Design the draw handle of a wire rope grip. A hoist pulls one end; the other end pulls the arm of a clamping cam. Pushing the handle in opens the jaw by hand.

Distances are from the axis of the pin that joins it to the cam.

- The pin has a 16.85 mm journal and a 13 mm tail. It is overhung: the cam's arm, 17.5 mm thick, lies on one face of the handle only.
- The handle slides in a slot of 41 by 17 mm through the grip's frame, and must be fitted through that slot.
- With the jaw fully open, the slot's outer face is 114 mm from the pin. The handle must stop there.
- The far end takes a hoist hook that needs a 30 mm wide opening, or a 22 mm shackle pin.
- Pull 35.6 kN; the slot pushes sideways on the shank with about 30 kN.
- Used outdoors, in gloves. Yearly need: 6,000.

One end must pass a 17 mm slot and the other must take a hook, so the handle goes in small end first. That end is 28 mm wide and 16 mm thick. The eye is a pear, 33 mm across inside, and too wide to follow.

Pull and side force together bend the shank, so it is 26 mm deep in that direction and 15 mm thick, in 42CrMo4 at 45 HRC. I estimate 0.6 of yield at full pull. Drop forging suits the shape and the volume; it asks for 7 degrees of draft and rounded edges, which also suit a gloved hand. Zinc plating protects it. At 45 HRC, hydrogen from pickling and plating can crack the handle under load, so it is blasted clean, not pickled, and baked at 200 °C for 24 hours, starting within four hours of plating and before any chromate.

The overhung pin needs a deep hold. I bore a socket 17 mm wide and 12 mm deep, which leaves a 4 mm floor for the tail to rivet against. The socket's edge is the most stressed place and may yield slightly at the first full pull.

A lug 4 mm high on the back of the neck is too tall for the slot and stops the handle at the open position.

The part in CadQuery (millimetres):

```python
"""Handle."""

import math
import cadquery as cq

DRAFT, STOCK = 7, 1
ARM_BORE = 17
ARM_SOCKET = 12
ARM_TAIL = 13
LEAD_IN = 0.3
HANDLE_FRONT, HANDLE_EDGE_R, END_R = 7, 4.5, 14
END_BOSS_R, HANDLE_SEAT, HANDLE_BACK = 13.5, 8, 8  # shank and eye are backed for the rated pull
SHANK_W, SHANK_R, SHANK_SWEEP, NECK_R = 26, 224, 35.5, 12
EYE_D, EYE_THROAT_D, EYE_L, EYE_RING, EYE_CROWN = 33, 16, 27, 11, 12.5  # takes a hoist hook, or the 22 mm pin of a 4.75 t shackle
PANEL_W, PANEL_DEEP, PANEL_FROM, PANEL_TO = 11, 1.5, 8.5, 28.5
LUG_R, LUG_H, LUG_AT = 6, 4, 30.5  # on the back of the neck: the open stop, against the frame's outer face beside the slot
END_NECK_R = 30


def polar(radius, angle):
    return cq.Vector(radius * math.cos(math.radians(angle)), radius * math.sin(math.radians(angle)), 0)


def heading(v):
    return math.degrees(math.atan2(v.y, v.x))


def arc(centre, radius, start, end):
    return cq.Edge.makeThreePointArc(
        centre + polar(radius, start),
        centre + polar(radius, (start + end) / 2),
        centre + polar(radius, end),
    )


def line(before, after):
    return cq.Edge.makeLine(before.endPoint(), after.startPoint())


SHANK_CENTRE = polar(SHANK_R, SHANK_SWEEP - 90)
EYE_THROAT = SHANK_CENTRE + cq.Vector(0, SHANK_R, 0)
START = 90 + SHANK_SWEEP


def drafted(profile, height, angle=DRAFT):
    """What one die forms: an outline on the parting, raised with draft."""
    top = profile(height * math.tan(math.radians(angle))).translate(cq.Vector(0, 0, height))
    return cq.Workplane(obj=cq.Solid.makeLoft([profile(0), top], True))


def boss(radius, height, edge_r):
    top_r = radius - height * math.tan(math.radians(DRAFT))
    return cq.Workplane(obj=cq.Solid.makeCone(radius, top_r, height)).edges(">Z").fillet(edge_r)


def roots(part, centre, radius, height):
    """The inside corners around the foot of a boss, up to the given height."""

    def at_foot(edge):
        p = edge.positionAt(0.5)
        wall_r = radius - p.z * math.tan(math.radians(DRAFT))
        on_wall = abs(math.hypot(p.x - centre.x, p.y - centre.y) - wall_r) < 0.01
        return on_wall and 0.01 < p.z < height + 0.01

    return part.edges().filter(at_foot)


def neck_centre(at, radius, neck_r, side, turn):
    """Centre of the fillet between one side of the shank and a round on its middle line."""
    reach = SHANK_R + side * (SHANK_W / 2 + neck_r)
    cosine = (SHANK_R**2 + reach**2 - (radius + neck_r) ** 2) / (2 * SHANK_R * reach)
    return SHANK_CENTRE + polar(reach, at + turn * math.degrees(math.acos(cosine)))


def outline(inset):
    """Eye, shank and round end, with filleted necks."""
    small_r, large_r = EYE_THROAT_D / 2 + EYE_RING, EYE_D / 2 + EYE_RING
    length = EYE_L + EYE_CROWN - EYE_RING
    lean = math.degrees(math.asin((large_r - small_r) / length))
    end = cq.Vector(0, 0, 0)

    neck_out = neck_centre(90, small_r, NECK_R, 1, 1)
    neck_in = neck_centre(90, small_r, NECK_R, -1, 1)
    end_out = neck_centre(START, END_R, END_NECK_R, 1, -1)
    end_in = neck_centre(START, END_R, END_NECK_R, -1, -1)

    # directions from the shank's centre and from the throat
    neck_out_at, neck_in_at = heading(neck_out - SHANK_CENTRE), heading(neck_in - SHANK_CENTRE)
    end_out_at, end_in_at = heading(end_out - SHANK_CENTRE), heading(end_in - SHANK_CENTRE)
    eye_out, eye_in = heading(neck_out - EYE_THROAT), heading(neck_in - EYE_THROAT)

    crown = arc(EYE_THROAT + cq.Vector(length, 0, 0), large_r - inset, -90 - lean, 90 + lean)
    upper = arc(EYE_THROAT, small_r - inset, 90 + lean, eye_out)
    lower = arc(EYE_THROAT, small_r - inset, eye_in, -90 - lean)
    return cq.Wire.assembleEdges(
        [
            crown,
            line(crown, upper),
            upper,
            arc(neck_out, NECK_R + inset, eye_out + 180, neck_out_at + 180),
            arc(SHANK_CENTRE, SHANK_R + SHANK_W / 2 - inset, neck_out_at, end_out_at),
            arc(end_out, END_NECK_R + inset, end_out_at + 180, heading(end_out) + 180),
            arc(end, END_R - inset, heading(end_out), heading(end_in) + 360),
            arc(end_in, END_NECK_R + inset, heading(end_in) + 180, end_in_at),
            arc(SHANK_CENTRE, SHANK_R - SHANK_W / 2 + inset, end_in_at, neck_in_at),
            arc(neck_in, NECK_R + inset, neck_in_at, eye_in + 180),
            lower,
            line(lower, crown),
        ]
    )


def eye(inset):
    """The pear-shaped opening, which widens away from the parting."""
    small_r, large_r = EYE_THROAT_D / 2, EYE_D / 2
    lean = math.degrees(math.asin((large_r - small_r) / EYE_L))
    small = arc(EYE_THROAT, small_r + inset, 90 + lean, 270 - lean)
    large = arc(EYE_THROAT + cq.Vector(EYE_L, 0, 0), large_r + inset, -90 - lean, 90 + lean)
    return cq.Wire.assembleEdges([small, line(small, large), large, line(large, small)])


def panel(inset):
    half_w = PANEL_W / 2 - inset
    first, last = START - PANEL_TO, START - PANEL_FROM
    return cq.Wire.assembleEdges(
        [
            arc(SHANK_CENTRE, SHANK_R + half_w, first, last),
            arc(SHANK_CENTRE + polar(SHANK_R, last), half_w, last, last + 180),
            arc(SHANK_CENTRE, SHANK_R - half_w, last, first),
            arc(SHANK_CENTRE + polar(SHANK_R, first), half_w, first + 180, first + 360),
        ]
    )


def panel_edge(edge):
    """True for the level edges of the sunk panel, at its rim and its floor."""
    p = edge.positionAt(0.5) - SHANK_CENTRE
    level = abs(edge.startPoint().z - edge.endPoint().z) < 0.01
    within = abs(math.hypot(p.x, p.y) - SHANK_R) < PANEL_W / 2 + 0.01
    return level and within and START - PANEL_TO - 2 < heading(p) < START - PANEL_FROM + 2


def half_forging(height):
    half = drafted(outline, height).cut(drafted(eye, height))
    return half.faces(">Z").edges().fillet(HANDLE_EDGE_R)


def handle_forging():
    # plain but for the stop lug
    lug_centre = SHANK_CENTRE + polar(SHANK_R, START - LUG_AT)
    back = half_forging(HANDLE_BACK).union(boss(LUG_R, HANDLE_BACK + LUG_H, 1.5).translate(lug_centre))
    back = roots(back, lug_centre, LUG_R, HANDLE_BACK).fillet(1.5)

    # sunk panel
    sunk = drafted(panel, PANEL_DEEP, 35).mirror("XY").translate((0, 0, HANDLE_FRONT))
    forging = half_forging(HANDLE_FRONT).cut(sunk)
    forging = forging.edges().filter(panel_edge).fillet(1.5)

    forging = forging.union(boss(END_BOSS_R, HANDLE_SEAT + STOCK, 1.5))
    forging = roots(forging, cq.Vector(0, 0, 0), END_BOSS_R, HANDLE_FRONT).fillet(1.5)
    return forging.union(back.mirror("XY"))


stock = cq.Workplane("XY", origin=(0, 0, HANDLE_SEAT)).circle(2 * END_R).extrude(2 * STOCK)
handle = (
    handle_forging()
    .cut(stock)
    .faces(">Z")
    .workplane(origin=(0, 0, HANDLE_SEAT))
    .cskHole(ARM_BORE, ARM_BORE + 2 * LEAD_IN, 90, depth=ARM_SOCKET)
    .faces(">Z")
    .workplane(origin=(0, 0, HANDLE_SEAT))
    .hole(ARM_TAIL)
)

result = handle
```
